Two of these plates enclose three gears and carry four legs of a walking toy. A child builds it, so one plate should fit all four places.

Datum: the middle gear's axis, halfway between the plates; x along, y up, z outward, in mm.
- Gears: 5.4 thick. Crank gears at x ±18 with 17.3 rims out to z 5.5; middle gear with a 5.4 hub out to z 6.8.
- Body posts: 3.1 round, at x ±8, y 14, with a shoulder at z 10 and barbs that catch at z 7.
- Lower links: run from z 9.3 on push pins, 3.15 round, at x ±34.5, y -10; barbs catch at z 2.9.
- Upper links: at x ±16, y 16.5, between z 6 and 9. Their 3.6 eyes have notches 5.4 x 1.8 along the link, which swings 15 to 70° above level.
- Brace: 2.4 rods go in from below and sit at x ±8.4, y -13.3. They can give inward a little, and spring out again.
- Load: about 10 N on a crank gear's pin.
- 400,000 a year.

One plate can face its own twin if whatever stands out on one side is sunk on the other. So a post hole and the opposite pivot have spigots, and their mirror places have sockets. They press together by hand, 0.03 mm tight, and 8 mm spacers hold the plates 5.8 mm apart: 0.2 mm of play on each side of the gears.

The plate is 2.6 mm thick. Pockets 1.3 mm deep leave a rim, rings round the holes and ribs between them, which saves plastic and cooling time. The crank gears run in 17.5 mm windows.

Pegs with two lugs hold the upper links. The lugs point at 120°, which the links never reach in walking. Two windows beside each peg let straight core pins form the undersides of the lugs.

The brace's rods are pushed inward by a 2.6 mm throat and spring out again into 3.2 mm notches. ABS is tough enough for the pegs.

The part in CadQuery (millimetres):

```python
"""Side plate. z runs outward from the module's middle. Two press together, each one's spigots in the other's sockets; the tray's barbed posts lock them."""

import cadquery as cq
from math import cos, dist, radians, sin, tan

PLAY = 0.2
HAND_GRIP = 0.03
END_PLAY = 0.1
LAYER_GAP = 0.3
LEAD, FINE_LEAD = 0.3, 0.15  # lead-in chamfers
EDGE_R = 0.4  # on edges that a hand meets
DRAFT, FINE_DRAFT, SHUT_OFF = 1, 0.6, 3  # the last where the mould's halves shut on each other
SEAT = 2.8  # a deep hole is parallel for this length, and drafted beyond
BARB_ROOM = 0.7
SIDE_MODULE, CENTRE_TEETH, CRANK_TEETH = 1, 16, 20
CRANK_X = SIDE_MODULE * (CENTRE_TEETH + CRANK_TEETH) / 2
LOWER_PIVOT, UPPER_PIVOT = (34.5, -10), (16, 16.5)
PLATE_IN, PLATE_T = 2.9, 2.6
PLATE_MIDDLE, PLATE_OUT = PLATE_IN + PLATE_T / 2, PLATE_IN + PLATE_T
LAYER_1, BLADE_T, EYE_HUB = 7, 2, 1  # upper rocker and connecting arm, whose eyes have a hub toward the plate
LAYER_2 = LAYER_1 + BLADE_T + LAYER_GAP
PAD_TOP, PIVOT_BOSS_TOP = LAYER_1 - EYE_HUB - END_PLAY, LAYER_2 - END_PLAY
PEG_D, LUG_SPAN, LUG_W, LUG_T = 3.4, 5, 1.4, 1.5
WINDOW_X, WINDOW_L, WINDOW_W = 1.45, 1.1, 1.5  # the mould forms the lugs' undersides through these
PLATE_LUG_ANGLE = 120
PLATE_NECK = LAYER_1 + BLADE_T + END_PLAY
PEG_L = PLATE_NECK - PAD_TOP  # from a thrust face to the lugs, on plates and links alike
EYE_D = 7.4
PIN_HOLE = 3.2
PLATE_BOTTOM, PLATE_HEEL, PLATE_FLANK, PLATE_PEAK, PLATE_PEAK_R, PLATE_DIP = -15.5, 33.8, (31.5, 8.8), (16.5, 22.5), 4, 19
RIM_W, POCKET_DEPTH, POCKET_R = 1.8, 1.3, 0.6
LOWER_RING, POST_RING, UPPER_RING, NOTCH_RING = 6, 5.6, 7.2, 3.6  # radii of the full thickness round the bosses and notches
POST = (8, 14)
POST_HOLE, POST_BOSS_D, POST_BOSS_TOP, POST_STEP = 3.2, 6.8, 10, PLATE_MIDDLE + SEAT
SPACER_D, SPIGOT_D, SPIGOT_L, WINDOW_RELIEF = 8, 5.8, 2.6, 0.4
BRACE_AT, BRACE_NOTCH_D, BRACE_THROAT, BRACE_MOUTH = (8, -13.3), 3.2, 2.6, 3.8
CRANK_RIM_D = 17.3
CENTRE_HUB_D = 5.4


def polar(radius, angle, centre=(0, 0)):
    return centre[0] + radius * cos(radians(angle)), centre[1] + radius * sin(radians(angle))


def turned(*profile):
    """A round body from its (radius, z) outline."""
    return cq.Workplane("XZ").polyline(profile).close().revolve(360, (0, 0), (0, 1))


def at(places, body):
    """The same body at each of these places."""
    return cq.Workplane().pushPoints(places).eachpoint(lambda place: body.val().moved(place))


def slope(depth, draft=FINE_DRAFT):
    return abs(depth) * tan(radians(draft))


def bore(d, z0, z1, lead=LEAD):
    """The room of a short hole with a lead-in at both mouths."""
    return turned((0, z0), (d / 2 + lead, z0), (d / 2, z0 + lead), (d / 2, z1 - lead), (d / 2 + lead, z1), (0, z1))


def deep_bore(d, z0, z1, seat=(-SEAT / 2, SEAT / 2), lead=LEAD):
    """The room of a hole that two core pins form: a parallel seat where they meet, drafted toward both mouths."""
    r, (low, high) = d / 2, seat
    r0, r1 = r + slope(low - z0), r + slope(z1 - high)
    return turned((0, z0), (r0 + lead, z0), (r0, z0 + lead), (r, low), (r, high), (r1, z1 - lead), (r1 + lead, z1), (0, z1))


def cored_hole(d, depth, lead=LEAD):
    """The room of a hole that one drafted pin forms from z = 0, where it is d across."""
    return turned((0, 0), (d / 2 + lead, 0), (d / 2, lead), (d / 2 - slope(depth), depth), (0, depth))


def stepped_hole(d, mouth, step, end):
    """The room for a split shank: tapered from its mouth down to the step that the barbs catch behind, and wider from there on."""
    r = d / 2 - slope(mouth - step)
    wide = r + BARB_ROOM / 2
    return turned((0, mouth), (d / 2 + FINE_LEAD, mouth), (d / 2, mouth - FINE_LEAD), (r, step), (wide, step), (wide + slope(step - end), end), (0, end))


def stud(d, root, tip, draft=0):
    """A peg, d across at its root, with a lead-in at its tip."""
    neck, r = tip - LEAD if tip > root else tip + LEAD, d / 2 - slope(tip - root, draft)
    return turned((0, root), (d / 2, root), (r, neck), (r - LEAD, tip), (0, tip))


def boss(d, root, tip, draft=DRAFT):
    """A drafted boss, d across at its root."""
    return turned((0, root), (d / 2, root), (d / 2 - slope(tip - root, draft), tip), (0, tip))


def key_windows(underside, neck):
    """The two drafted windows beside a key peg, from the piece's underside up to the lugs. Above the thrust face, the three sides that shut on steel lean more."""
    face, lean = neck - PEG_L, slope(PEG_L, SHUT_OFF)
    sections = []
    for z, wider in ((underside, lean + slope(face - underside)), (face, lean), (neck, 0)):
        section = cq.Workplane("XY", origin=(WINDOW_X - slope(neck - z), 0, z)).rect(
            WINDOW_L + slope(neck - z) + wider, WINDOW_W + 2 * wider, centered=(False, True)
        )
        sections.append(section.val())
    return cq.Workplane(obj=cq.Solid.makeLoft(sections, True)).mirror("YZ", union=True)


def key_peg(root, neck):
    """A peg that carries two lugs along x above its neck."""
    top = neck + LUG_T
    lugs = stud(LUG_SPAN, neck, top).intersect(cq.Workplane().box(2 * LUG_SPAN, LUG_W, 4 * top))
    return lugs.union(boss(PEG_D + 0.03, root, top, FINE_DRAFT))


def both_ends(x, z):
    return [(x, z), (-x, z)]


def plate_outline(inset=0):
    """The side plate's outline, or the same line this much further in."""
    centre, corner = (PLATE_HEEL, LOWER_PIVOT[1]), LOWER_PIVOT[1] - PLATE_BOTTOM
    heel, toe = (PLATE_HEEL, PLATE_BOTTOM), polar(corner, 10, centre)
    bend = polar(corner, -40, centre)
    line = (
        cq.Workplane()
        .moveTo(*heel)
        .threePointArc(bend, toe)
        .threePointArc(PLATE_FLANK, PLATE_PEAK)
        .threePointArc((0, PLATE_DIP), both_ends(*PLATE_PEAK)[1])
        .threePointArc(both_ends(*PLATE_FLANK)[1], both_ends(*toe)[1])
        .threePointArc(both_ends(*bend)[1], both_ends(*heel)[1])
        .close()
    )
    face = cq.Face.makeFromWires(line.val())
    peaks = [v for v in face.Vertices() if v.Y > PLATE_DIP]
    outline = face.fillet2D(PLATE_PEAK_R, peaks).outerWire()
    return outline.offset2D(-inset)[0] if inset else outline


def plate_pockets():
    """What the rim, the rings round the holes and the ribs between them leave of the outer face."""
    pockets = cq.Workplane().add(plate_outline(RIM_W)).toPending().extrude(-POCKET_DEPTH)
    for place, radius in (((CRANK_X, 0), CRANK_RIM_D / 2 + RIM_W), (LOWER_PIVOT, LOWER_RING), (POST, POST_RING), (UPPER_PIVOT, UPPER_RING), (BRACE_AT, NOTCH_RING)):
        pockets = pockets.cut(cq.Workplane().pushPoints(both_ends(*place)).circle(radius).extrude(-POCKET_DEPTH))
    pockets = pockets.cut(cq.Workplane().circle((CENTRE_HUB_D + PLAY) / 2 + RIM_W).extrude(-POCKET_DEPTH))
    pockets = pockets.cut(cq.Workplane().rect(2 * CRANK_X, RIM_W).extrude(-POCKET_DEPTH))
    for end in (1, -1):
        for (x, z), width in ((BRACE_AT, 2.4), (LOWER_PIVOT, 4), (PLATE_FLANK, RIM_W), (POST, 6)):
            along = cq.Plane(origin=(end * CRANK_X, 0, 0), xDir=(end * (x - CRANK_X), z, 0), normal=(0, 0, 1))
            rib = cq.Workplane(along).rect(dist((CRANK_X, 0), (x, z)), width, centered=(False, True))
            pockets = pockets.cut(rib.extrude(-POCKET_DEPTH))
    rounded = cq.Workplane()
    for face in pockets.faces(">Z").vals():
        x = face.Center().x
        if -1 < x < PLATE_HEEL:
            wire = face.outerWire().offset2D(-POCKET_R)[0].offset2D(POCKET_R)[0]
            pocket = cq.Workplane().add(wire).toPending().extrude(-POCKET_DEPTH)
            rounded.add(pocket)
            if x > 1:
                rounded.add(pocket.mirror("YZ"))
    return rounded


def plate_pegs():
    return [cq.Location((x, z, 0), (0, 0, 1), angle) for (x, z), angle in zip(both_ends(*UPPER_PIVOT), (PLATE_LUG_ANGLE, -PLATE_LUG_ANGLE))]


posts, pivots = both_ends(*POST), both_ends(*LOWER_PIVOT)
plate = cq.Workplane().add(plate_outline()).toPending().extrude(PLATE_T).translate((0, 0, PLATE_IN))
plate = plate.faces("|Z").edges().fillet(EDGE_R)
plate = plate.cut(plate_pockets().translate((0, 0, PLATE_OUT)))

# Bearings of the three gears; a crank bears on the outer half of its windows, where its overhung pin loads it least
r = (CRANK_RIM_D + PLAY) / 2
crank_window = turned((0, PLATE_IN), (r + WINDOW_RELIEF, PLATE_IN), (r, PLATE_MIDDLE), (r, PLATE_OUT - FINE_LEAD), (r + FINE_LEAD, PLATE_OUT), (0, PLATE_OUT))
plate = plate.cut(at(both_ends(CRANK_X, 0), crank_window))
plate = plate.cut(bore(CENTRE_HUB_D + PLAY, PLATE_IN, PLATE_OUT))

# Bosses for the tray's posts and the pivot pins, with their spacers behind
for places, d, top, spigot in ((posts, POST_BOSS_D, POST_BOSS_TOP, 0), (pivots, EYE_D, PIVOT_BOSS_TOP, 1)):
    plate = plate.union(at(places, boss(d, PLATE_OUT, top)))
    plate = plate.union(at(places, boss(SPACER_D, PLATE_IN, 0)))
    plate = plate.union(at([places[spigot]], stud(SPIGOT_D + HAND_GRIP, 0, -SPIGOT_L, FINE_DRAFT)))
    plate = plate.cut(at([places[1 - spigot]], cored_hole(SPIGOT_D, PLATE_IN)))
plate = plate.cut(at(posts, deep_bore(POST_HOLE, -SPIGOT_L - FINE_LEAD, POST_BOSS_TOP, (PLATE_MIDDLE, POST_STEP), FINE_LEAD)))
plate = plate.cut(at(posts, boss(POST_HOLE + BARB_ROOM + 0.1, POST_BOSS_TOP, POST_STEP)))
plate = plate.cut(at(pivots, stepped_hole(PIN_HOLE, PIVOT_BOSS_TOP, PLATE_IN, -SPIGOT_L)))

# Key pegs of the upper rockers
plate = plate.union(at(plate_pegs(), boss(EYE_D, PLATE_OUT, PAD_TOP)))
plate = plate.union(at(plate_pegs(), key_peg(PAD_TOP, PLATE_NECK)))
plate = plate.cut(at(plate_pegs(), key_windows(PLATE_IN, PLATE_NECK)))

# Notches that the brace snaps into
edge, throat, mouth = PLATE_BOTTOM - BRACE_AT[1], BRACE_THROAT / 2, BRACE_MOUTH / 2
notch = (
    cq.Workplane("XY", origin=(0, 0, PLATE_IN))
    .circle(BRACE_NOTCH_D / 2)
    .extrude(PLATE_T)
    .polyline([(-throat, 0), (-throat, -throat), (-mouth, edge), (mouth, edge), (throat, -throat), (throat, 0)])
    .close()
    .extrude(PLATE_T)
)
plate = plate.cut(at(both_ends(*BRACE_AT), notch))

result = plate
```
